Inside a door's edge, this tube joins a latch's front plates to its case and guides the bolt. All depths are from the front face of the latch. The hole in the door is 25.4 mm. In front, a backing plate lies from 1.2 to 2.4 mm deep, with a 22.1 mm hole countersunk at 90 degrees; another plate covers it.

The bolt's 20.1 mm head and three prongs slide in the tube down to 32 mm. The prongs run along its wall: 10 mm wide above and below, 6.4 mm wide on one flank. The case has shoulders at 33 mm and four lugs whose rear faces are at 22 mm. The lugs reach 10 mm from the axis, at 39 degrees either side of the door's thickness direction. The case must be locked lengthwise. A knock on the bolt puts 125 N sideways on the tube near 19 mm. Dry, hidden, 200,000 a year.

The tube has to be thin, round and easy to deform after assembly, so I roll it from 0.8 mm DC01 strip, weld the seam and plate it with yellow zinc. At 22 mm outside it goes easily into the door's hole, and its 20.4 mm bore gives the bolt's head 0.15 mm a side.

The front is flared by 0.5 mm into the backing plate's countersink, where the covering plate shuts it in.

The rear end, at 33 mm, butts on the case's shoulders. Four dents pressed in at 22 mm, right behind the lugs, stop the case from backing out, so it is held both ways without a fastener. Each dent goes 1.4 mm deep and spans 28 degrees. That overlaps the lugs by more than 1 mm and still leaves the prongs their lanes. Behind its 4 mm floor each dent slopes back out to the wall.

The part in OpenSCAD (millimetres):

```openscad
// Barrel.

$fn = 96;

FACE_T = 1.2;
BARREL_D = 22;
BARREL_T = 0.8;
BARREL_END = 33;
FLARE = 0.5;
DENT_Z = 22;
DENT_FLOOR_L = 4;
DENT_L = 7;
DENT_DEEP = 1.4;
DENT_ANGLE = 39;
DENT_SPAN = 28;

outer = BARREL_D / 2;
inner = BARREL_D / 2 - BARREL_T;

// outer face of a dent, from its open end up to the barrel's skin
wall = [
    [outer - DENT_DEEP, DENT_Z],
    [outer - DENT_DEEP, DENT_Z + DENT_FLOOR_L],
    [outer, DENT_Z + DENT_L]
];

module barrel() {
    rotate_extrude()
        polygon([
            [inner + FLARE, FACE_T],
            [outer + FLARE, FACE_T],
            [outer, FACE_T + FLARE],
            [outer, BARREL_END],
            [inner, BARREL_END],
            [inner, FACE_T + FLARE]
        ]);
}

// room outside the dent, cut through the barrel's wall
module opening() {
    rotate_extrude(angle = DENT_SPAN)
        polygon(concat(wall, [
            [outer + 1, DENT_Z + DENT_L],
            [outer + 1, DENT_Z]
        ]));
}

module dent() {
    rotate_extrude(angle = DENT_SPAN)
        polygon(concat(wall, [
            for (i = [2 : -1 : 0]) wall[i] - [BARREL_T, 0]
        ]));
}

module at_dents() {
    for (angle = [DENT_ANGLE, 180 - DENT_ANGLE, 180 + DENT_ANGLE, -DENT_ANGLE])
        rotate([0, 0, angle - DENT_SPAN / 2])
            children();
}

union() {
    difference() {
        barrel();
        at_dents() opening();
    }
    // dents that lock the case in
    at_dents() dent();
}
```
